A floor robot's front caster hangs from a small plate, and this plate must be hung in turn from a larger one above it. Design the piece that joins them on each side.

Lengths are from the caster's swivel axis, heights from the small plate's underside.
- The small plate is 4 mm thick and 90 mm wide, and ends 37 mm behind the swivel.
- The large plate's underside is at height 50. It has an 86 mm wide opening between the two joining pieces.
- A scanner 80 mm wide stands in the middle and must stay free.
- A curved wall stands 46 mm ahead of the swivel.
- The caster carries up to 900 N, and its wheel trails 16 mm from the swivel in any direction.
- Both plates are steel. 4,000 pieces a year.

With the wheel turned to one side, that side takes 900 × (47 + 16) / 94 = 600 N. This is a small force, so the shape can be the simplest: a rectangle of 78 × 50 mm, laser-cut from 4 mm S235 and powder-coated with the frame.

It stands upright against the small plate's edge. That keeps the whole 90 mm between the pair free for the scanner, with 5 mm to spare each side, and puts the top edge on solid metal just beyond the 86 mm opening.

The length runs from 45.5 mm ahead of the swivel to 32.5 mm behind. The wheel's contact point moves only 16 mm either way, so the load always falls between the gusset's ends. Over 78 × 4 mm, 600 N is 1.9 MPa. The 4 mm is there to match the plates it is welded to.

CAD program (build123d, mm):

```python
"""Nose gusset. Two of them hang the nose plate (the small one), and the front caster's load, from the front plate (the large one).
Ahead is -y: the caster's swivel axis lies at y = -292, and the small plate's underside at z = 106. x runs through the thickness, from one face."""

from build123d import *

X = (1, 0, 0)
FRAME_T = 4
DECKHEAD_Z = 156
NOSE_PLATE_Z = 106


def shape(points, r=0):
    """A flat polygon; r rounds its corners (one radius, or one a corner)."""
    with BuildSketch(mode=Mode.PRIVATE) as sk:
        Polygon(*(points if sum(a[0] * b[1] - a[1] * b[0] for a, b in zip(points, points[1:] + points[:1])) > 0 else points[::-1]), align=None)
        for point, radius in zip(points, r if isinstance(r, list) else [r] * len(points)):
            if radius:
                fillet(sk.vertices().sort_by_distance((*point, 0))[0], radius)
    return sk.face()


def oblong(w, h, r=0, at=(0, 0)):
    return shape([(at[0] + i * w / 2, at[1] + j * h / 2) for i, j in ((-1, -1), (1, -1), (1, 1), (-1, 1))], r)


with BuildPart() as p:
    extrude(Plane.YZ * oblong(78, DECKHEAD_Z - NOSE_PLATE_Z, 1, (-298.5, (DECKHEAD_Z + NOSE_PLATE_Z) / 2)), FRAME_T, X)

result = p.part
```
